The left knee drive of a walking robot, a drum of 100 mm diameter, needs a rear cover that holds its circuit board, cools it and survives side falls, about 18 kN by estimate. With z from the joint toward the motor and x toward the cable socket, the motor housing has a spigot of 87.9 mm, 4.5 long, a 3 mm dowel at x = -46.5 that stands out 6 mm, and four M3 tie screws on 93 mm at 45°; the board, 80 mm across with a tab 20 wide to x = 46, lies with its near face at z = -7, on M3 screws at radius 29 (60°, 180°, 300°), its transistors, 0.8 mm high, at radius 28 from 60° to 180° under a 1.2 mm heat pad, and its socket, 16 wide and 4.6 high, faces out at x = 46. Five spring sockets for the motor's pins reach through the board to z = -9.8: three, 2.9 mm across, at radius 35 (83°, 120°, 157°), and two, 1.8 mm across, at radius 36.5 (180°, 186°). Outside, at z = -14, a crushable guard with a ring of 66 to 80 mm takes four M2.5 screws at radius 36.5 (35°, 105°, 215°, 285°). With the standing leg swung out sideways to its stop, the edge of the torso's floor plate comes to 50 mm from the drum's axis, toward 250°; 100 a year.

A fall is what shapes this cover. The guard's ring pushes at up to 40 mm radius, so the wall comes in to 41 mm, and the blow passes to it almost straight. The 3.5 mm floor sees 18,000/(π x 82 x 3.5) = 20 MPa of shear if the load is even, and its middle, under the board, is hardly bent. Bending at the wall counts for more: with the load at the ring's mean radius it is 18,000/(4π) x (1 - (36.5/41)²) = 297 N mm per mm, so 6 x 297/3.5² = 146 MPa, and 7075-T6 bears about 460.

I mill it from 7075-T6 and anodise it. A raised land, 10 mm wide, meets the transistors' heat pad, and three posts hold the board. The pad needs some squeeze to carry heat, so the land comes up to z = -8.8: that leaves 8.8 - 7 - 0.8 = 1.0 mm for a pad of 1.2. At z = -9 the land would only touch it. The socket reaches deeper than the thick floor allows, so a pocket there goes down to 2 mm of floor and out to a thin wall, with a 17 x 5.2 mm window for the plug. That pocket is the weak spot under the guard's ring. The window cuts the wall beyond it, so its floor hangs mainly on the two sides, 24 mm apart: an even 18,000/(π x 73) = 78.5 N/mm gives 78.5 x 24²/12 = 3,770 N mm on 18 x 2²/6 = 12 mm³, roughly 310 MPa. That is too much for 6061-T6, which bears at least 240, and it is why I chose 7075-T6 with its 460; its lower conductivity, 130 against 167 W/mK, hardly counts behind the heat pad.

The tie screws are sunk from the back, so the cover comes off with the drive in place. An 88 mm bore takes the spigot, and a hole takes the dowel. The rim has one flat, 46 mm from the axis, toward 250°, which leaves 4 mm to the torso's floor plate.

The part in FreeCAD (millimetres):

```python
"""Knee drive cover left, of aluminium 7075-T6 for the thin floor under the socket. The joint with the motor housing, the brief's z = 0, lies at z = -47 here."""

import math
import FreeCAD as App
import Part
from FreeCAD import Vector


def sin(a):
    return math.sin(math.radians(a))


def cos(a):
    return math.cos(math.radians(a))


def polar(r, a, about=Vector(0, 0, 0)):
    return about + Vector(r * cos(a), r * sin(a), 0)


def circle(d, count, first=0):
    """Places on a bolt circle."""
    return [polar(d / 2, first + k * 360 / count) for k in range(count)]


def turned(points, angle):
    return [polar(math.hypot(p.x, p.y), math.degrees(math.atan2(p.y, p.x)) + angle) for p in points]


def both(points):
    """The places, and their mirror images across x = 0."""
    return [Vector(s * p.x, p.y, p.z) for p in points for s in (1, -1)]


CLEAR = {2.5: 2.9, 3: 3.4, 4: 4.5, 5: 5.5, 6: 6.6}
SINK = {2.5: 5, 3: 6, 4: 7.5, 5: 9.5}  # counterbores
DRUM_D = 100
BACK_Z = -61
JOINT_Z = -47
BOLT_PCD = 93
TIE_SEAT = 5
TIE_HOLES = circle(BOLT_PCD, 4, 45)
COVER_FLOOR, KNEE_FLOOR, COVER_WALL, COVER_FLAT, KNEE_ROOM_D = 2, 3.5, 2.5, 46, 82
PILOT_D, PILOT_Z, COVER_DOWEL, COVER_DOWEL_AT = 88, -51.5, (3, 12), Vector(-BOLT_PCD / 2, 0, 0)  # pilot and dowel take hold before the motor's pins meet their sockets
DRIVER_Z = -54
DRIVER_HOLES = circle(58, 3, 60)
LAND_R = 28
LAND_WIDE = 10
LAND_ARC = (60, 180)
LAND_Z = -55.8  # squeezes the heat pad by 0.2
SOCKET, SOCKET_X = (12, 16, 4.6), 34  # keyed, two power and two CAN poles
WINDOW = (17, 5.2)
GUARD_HOLES = both(circle(73, 2, 55))  # before they are turned by KNEE_DIP; the screws' tips pass between the board's sockets for the motor's pins
KNEE_DIP = 20  # the cable socket looks so many degrees below the robot's rear; the guard's screws and the flat are turned to suit


def line(a, b):
    return Part.LineSegment(a, b).toShape()


def arc(a, b, c):
    return Part.Arc(a, b, c).toShape()


def slab(edges, z0, z1):
    """Extrudes a closed outline between two heights."""
    face = Part.Face(Part.Wire(edges))
    face.translate(Vector(0, 0, z0))
    return face.extrude(Vector(0, 0, z1 - z0))


def disc(d, z0, z1, at=Vector(0, 0, 0)):
    return Part.makeCylinder(d / 2, z1 - z0, Vector(at.x, at.y, z0))


def drum(angle):
    """The full drum, with a flat that looks in the direction of the angle."""
    r = DRUM_D / 2
    half = math.degrees(math.acos(COVER_FLAT / r))
    start, end = polar(r, angle + half), polar(r, angle - half)
    return slab([arc(start, polar(r, angle + 180), end), line(end, start)], BACK_Z, JOINT_Z)


def land(z0, z1):
    first, last = LAND_ARC
    middle = (first + last) / 2
    half = LAND_WIDE / 2
    inner, outer = LAND_R - half, LAND_R + half
    return slab([
        arc(polar(outer, first), polar(outer, middle), polar(outer, last)),
        arc(polar(outer, last), polar(half, last + 90, polar(LAND_R, last)), polar(inner, last)),
        arc(polar(inner, last), polar(inner, middle), polar(inner, first)),
        arc(polar(inner, first), polar(half, first - 90, polar(LAND_R, first)), polar(outer, first)),
    ], z0, z1)


def socket_room():
    """Where a thick wall and floor are cut away for the socket."""
    r = DRUM_D / 2 - COVER_WALL
    f = 3.5
    x0 = SOCKET_X - 2
    y1 = SOCKET[1] / 2 + 4
    yc = y1 - f
    xc = math.sqrt((r - f) ** 2 - yc ** 2)
    a = math.degrees(math.atan2(yc, xc))
    return slab([
        line(Vector(x0 + f, -y1, 0), Vector(xc, -y1, 0)),
        arc(Vector(xc, -y1, 0), polar(f, -(90 + a) / 2, Vector(xc, -yc, 0)), polar(r, -a)),
        arc(polar(r, -a), polar(r, 0), polar(r, a)),
        arc(polar(r, a), polar(f, (90 + a) / 2, Vector(xc, yc, 0)), Vector(xc, y1, 0)),
        line(Vector(xc, y1, 0), Vector(x0 + f, y1, 0)),
        arc(Vector(x0 + f, y1, 0), polar(f, 135, Vector(x0 + f, yc, 0)), Vector(x0, yc, 0)),
        line(Vector(x0, yc, 0), Vector(x0, -yc, 0)),
        arc(Vector(x0, -yc, 0), polar(f, 225, Vector(x0 + f, -yc, 0)), Vector(x0 + f, -y1, 0)),
    ], BACK_Z + COVER_FLOOR, JOINT_Z)


def window():
    box = Part.makeBox(10, WINDOW[0], WINDOW[1], Vector(DRUM_D / 2 - 5, -WINDOW[0] / 2, BACK_Z + COVER_FLOOR))
    along = [e for e in box.Edges if e.BoundBox.XLength > 9]
    return box.makeFillet(2.2, along)


def make_cover(body, thick, room_d):
    """Its land takes the transistors' heat through the gap pad."""
    floor = BACK_Z + thick
    cover = body.cut(disc(room_d, floor, JOINT_Z))
    cover = cover.cut(disc(PILOT_D, PILOT_Z - 0.3, JOINT_Z))
    cover = cover.fuse(land(floor, LAND_Z))
    for at in DRIVER_HOLES:
        cover = cover.fuse(disc(7, floor, DRIVER_Z, at))
    cover = cover.removeSplitter()
    for at in DRIVER_HOLES:
        cover = cover.cut(disc(3, BACK_Z, DRIVER_Z, at))
    for at in TIE_HOLES:
        cover = cover.cut(disc(SINK[3], BACK_Z, BACK_Z + TIE_SEAT, at))
        cover = cover.cut(disc(CLEAR[3], BACK_Z, JOINT_Z, at))
    cover = cover.cut(disc(COVER_DOWEL[0] + 0.1, JOINT_Z - COVER_DOWEL[1] / 2 - 1, JOINT_Z, COVER_DOWEL_AT))
    return cover.cut(window())


flat = -1

cover = make_cover(drum((KNEE_DIP - 90) * flat + 180), KNEE_FLOOR, KNEE_ROOM_D)
cover = cover.cut(socket_room())
for at in turned(GUARD_HOLES, KNEE_DIP * flat):
    cover = cover.cut(disc(2.5, BACK_Z, BACK_Z + KNEE_FLOOR, at))

result = cover.removeSplitter()
Part.show(result)
```
